Design the housing that swings in a robot's forearm fork and carries the tool's twist drive. Datum: the crossing of the bend axis y and the twist axis, which points down.

- Fork: inner faces at y = ±43.5, throat 116 behind.
- Near side: a bearing 60 x 78 x 10 at y = −27 to −37. The bend reducer's output boss, 32 across, seats at y = −25: eight M5 on 24, four 3 mm dowels on 27, a 10 mm centre. Its screws enter from inside.
- Far side: a trunnion with a 44 mm pilot seats at y = +42, with six M3 on 51.
- Inside: a mitre pair in grease, each gear's back 30 from the centre.
- Below: two bearings 17 x 30 x 7 between 30 and 49.5, on a 1.5 mm plate that the twist reducer's pilot holds. The twist reducer seats at 53: pilot 48, eight M4 on 71.

Bend peaks at 96 N m, twist at 44. The tool weighs up to 20 kg. 60 a year.

Three bores must meet squarely in one small body, so I cast it in one piece and bore it from three sides. It is 84 wide, which leaves 1.5 mm to each cheek of the fork.

The critical place is the web between gear room and reducer, 5 mm thick. If the four dowels take the whole peak, each sees 96 / (4 x 0.0135) = 1.8 kN, or about 119 MPa on 3 x 5 mm. Ductile iron carries that with more margin than cast aluminium would.

Sand casting suits 60 a year. One core forms the pocket on the near side; the 44 mm gear room is bored from the far side, through which the reducer's screws go in.

Below, one stepped bore takes the reducer's pilot and both bearings, with a 27.5 mm way on to the gears, so gear and reducer share an axis. Two spot faces at the back have M6 holes, for a grease nipple and a vent.

The part in FreeCAD (millimetres):

```python
"""Wrist body."""

import math
import FreeCAD as App
import Part
from FreeCAD import Vector

STOCK = 3  # machining allowance on castings
LEAD_IN = 0.5
PRESS = 0.03
SLIDE = 0.01  # play of a bearing's outer ring that slides in its seat
PITCH = {3: 0.5, 4: 0.7, 5: 0.8, 6: 1, 8: 1.25, 10: 1.5, 12: 1.75, 16: 2}
CLEAR = {3: 3.4, 4: 4.5, 5: 5.5, 6: 6.6, 8: 9, 10: 11, 12: 13.5, 16: 18}
WAYS = {"+X": Vector(1, 0, 0), "-X": Vector(-1, 0, 0), "+Y": Vector(0, 1, 0), "-Y": Vector(0, -1, 0), "+Z": Vector(0, 0, 1), "-Z": Vector(0, 0, -1)}
SIDES = (("+Y", 1), ("-Y", -1))  # far and near


def polar(r, angle, at=(0, 0)):
    return at[0] + r * math.cos(math.radians(angle)), at[1] + r * math.sin(math.radians(angle))


def ring(pcd, count, start=0, at=(0, 0)):
    return tuple(polar(pcd / 2, start + 360 * k / count, at) for k in range(count))


def point(side, level, spot):
    """A spot on the face that looks toward side: (y, z) on an X face, (x, z) on a Y face, (x, y) on a Z face."""
    u, v = spot
    return Vector(*{"X": (level, u, v), "Y": (u, level, v), "Z": (u, v, level)}[side[1]])


def barrel(side, start, *outline):
    """A solid of revolution square to a face, through (diameter, height above start) from one end to the other."""
    way = WAYS[side]
    across = Vector(way.z, 0, way.x + way.y)
    outline = [(0, outline[0][1]), *outline, (0, outline[-1][1])]
    corners = [start + across * (d / 2) + way * z for (d, z), q in zip(outline, outline[1:] + outline[:1]) if (d, z) != q]
    return Part.Face(Part.makePolygon(corners + corners[:1])).revolve(start, way, 360)


def holes(side, level, spots, d, depth, kind="plain", rise=0):
    """Like holes in one face. kind: plain, tap (blind), blind (to the drill's point) or seat (bored to fit).
    rise: metal cleared above the face."""
    mouth = [(d, rise)]
    if kind == "seat":
        mouth = [(d + 2 * LEAD_IN, rise), (d + 2 * LEAD_IN, 0), (d, -LEAD_IN)]
    end = [(d, -depth)]
    if kind == "blind":
        end = [(d, 0.3 * d - depth), (0, -depth)]
    if kind == "tap":
        # Diameter and depth of the drill that goes before a tap
        core, deep = round(d - PITCH[d] + 0.001, 1), depth + 3 * PITCH[d]
        end = [(d, -depth), (core, -depth), (core, -deep), (0, -deep - core / 2 * math.tan(math.radians(20)))]
    return [barrel(side, point(side, level, s), *mouth, *end) for s in spots]


WRIST_DOWEL_D = 3
DOWEL_TIGHT = WRIST_DOWEL_D - 0.02
BOSS_BOLTS = ring(24, 8, 22.5)
BOSS_DOWELS = ring(27, 4)
T_FLANGE = (29, 37)
T_PILOT_D = 48
T_UNIT_L = 39
T_CASE_BOLTS = ring(71, 8, 22.5)
MITRE_BACK = 30
FORK_IN = 43.5
B_OUT_Y, B_BEARING, B_BEARING_Y = -25, (60, 78, 10), (FORK_IN, 27)  # the flexspline's seat; the inner faces of the far and the near bearing
WRIST_R, WRIST_Y, NOSE_D, T_SEAT = 46, 42, 84, 53
T_OUT = T_SEAT + T_FLANGE[1]
GEAR_ROOM_D, GEAR_FLOOR, TRUNNION_SCREWS, T_BEARING = 44, -20, ring(51, 6), (17, 30, 7)
T_PLATE_T = 1.5
T_PLATE_Z = T_OUT - T_UNIT_L - T_PLATE_T
CUP_ROOM_D, CLAMP_SEAT = 68, 10
WRIST_NIPPLE = ((-10, 0), (12, 0))  # grease nipple and vent plug of the gear room
WRIST_CUTS = {
    **{f"face {side}": holes(side, s * WRIST_Y, ((0, 0),), 2 * WRIST_R + 8, 0, rise=STOCK) for side, s in SIDES},
    "near bearing seat": holes("-Y", -WRIST_Y, ((0, 0),), B_BEARING[1] - PRESS, WRIST_Y - B_BEARING_Y[1], "seat"),
    "reducer room": holes("-Y", -B_BEARING_Y[1], ((0, 0),), CUP_ROOM_D + 4, B_BEARING_Y[1] + B_OUT_Y),
    "gear room": holes("+Y", WRIST_Y, ((0, 0),), GEAR_ROOM_D, WRIST_Y - GEAR_FLOOR, "seat"),
    "output seat": holes("-Y", B_OUT_Y, ((0, 0),), CLAMP_SEAT, GEAR_FLOOR - B_OUT_Y + 0.5, "seat"),
    "output screws": holes("-Y", B_OUT_Y, BOSS_BOLTS, CLEAR[5], GEAR_FLOOR - B_OUT_Y),
    "output dowels": holes("-Y", B_OUT_Y, BOSS_DOWELS, DOWEL_TIGHT, GEAR_FLOOR - B_OUT_Y),
    "trunnion screws": holes("+Y", WRIST_Y, TRUNNION_SCREWS, 3, 8, "tap"),
    "nose face": holes("-Z", -T_SEAT, ((0, 0),), NOSE_D + 8, 0, rise=STOCK),
    "reducer seat": holes("-Z", -T_SEAT, ((0, 0),), T_PILOT_D, T_SEAT - T_PLATE_Z, "seat"),
    "bearing seat": holes("-Z", -T_PLATE_Z, ((0, 0),), T_BEARING[1] + SLIDE, T_PLATE_Z - MITRE_BACK, "seat"),
    "gear way": holes("-Z", -MITRE_BACK, ((0, 0),), 27.5, 15),
    "reducer screws": holes("-Z", -T_SEAT, T_CASE_BOLTS, 4, 9, "tap"),
    "nipple face": holes("-X", 2 - WRIST_R, WRIST_NIPPLE, 16, 0, rise=STOCK),
    "nipple": holes("-X", 2 - WRIST_R, WRIST_NIPPLE, 6, WRIST_R - 1.5 - GEAR_ROOM_D / 2),
    # A dimple in the rim. The fork has another: set in line, they give the motor's turn, and the absolute encoder gives the place within it.
    # They are in line with the forearm level and the twist axis pointing down.
    "zero mark": holes("+X", WRIST_R - 1.3, ((4 - WRIST_Y, 0),), 3, 0.7 * 3, "blind", rise=1),
}


def wrist_casting():
    centre = Vector(0, 0, 0)
    body = barrel("+Y", centre, (2 * WRIST_R - 3, -WRIST_Y - STOCK), (2 * WRIST_R, 0), (2 * WRIST_R - 3, WRIST_Y + STOCK))
    nose = barrel("+Z", centre, (NOSE_D - 1, -T_SEAT - STOCK), (NOSE_D - 1, -T_SEAT + 13), (NOSE_D - 8, -T_SEAT + 21), (NOSE_D - 10, 0))
    cup_room = barrel("+Y", centre, (CUP_ROOM_D + 2, -WRIST_Y - STOCK), (CUP_ROOM_D, B_OUT_Y - 2 * STOCK), (CUP_ROOM_D - 2, B_OUT_Y - STOCK - 1), (CUP_ROOM_D - 6, B_OUT_Y - STOCK))
    return body.fuse(nose).removeSplitter().cut(cup_room)


wrist = wrist_casting()
for solids in WRIST_CUTS.values():
    wrist = wrist.cut(solids).removeSplitter()

result = wrist
Part.show(result)
```
